At the rear of a coolant plug, a coil spring of 5.2 mm outside and 4.0 mm bore needs something to push against, with up to 13.9 N, while 2 l/min of coolant flows through its middle. The plug offers a 6.0 mm bore with a step at its front end and, 0.95 mm behind that step, the front face of a retaining ring that has a 5.28 mm opening and a 2 mm gap; the ring is fitted by hand and must have room to snap into its groove. 50,000 are wanted each year, for water or glycol mix.

The ring's opening is wider than the spring, so the spring would pass straight through it. A plain washer bridges the two: 5.95 mm outside, to slip into the 6.0 mm bore and rest on the ring.

It is 0.8 mm thick, which leaves 0.15 mm before the step. The assembler can press it that far forward while the ring snaps home, and the spring then pushes it back.

The 4.2 mm hole passes 13.9 mm² of flow and leaves a 0.5 mm wide band under the spring's wire. With no other features, the seat is drilled, turned and parted from 316 stainless bar in one operation, and it can go in either way round.

The model, in CadQuery:

```python
"""Spring seat."""

import cadquery as cq

PLAY = 0.05  # of what slides or slips in
SEAT_BORE, SEAT_T = 6.0, 0.8
SEAT_D, SEAT_HOLE = SEAT_BORE - PLAY, 4.2

seat = (
    cq.Workplane("XY")
    .circle(SEAT_D / 2)
    .circle(SEAT_HOLE / 2)
    .extrude(SEAT_T)
)

result = seat
```
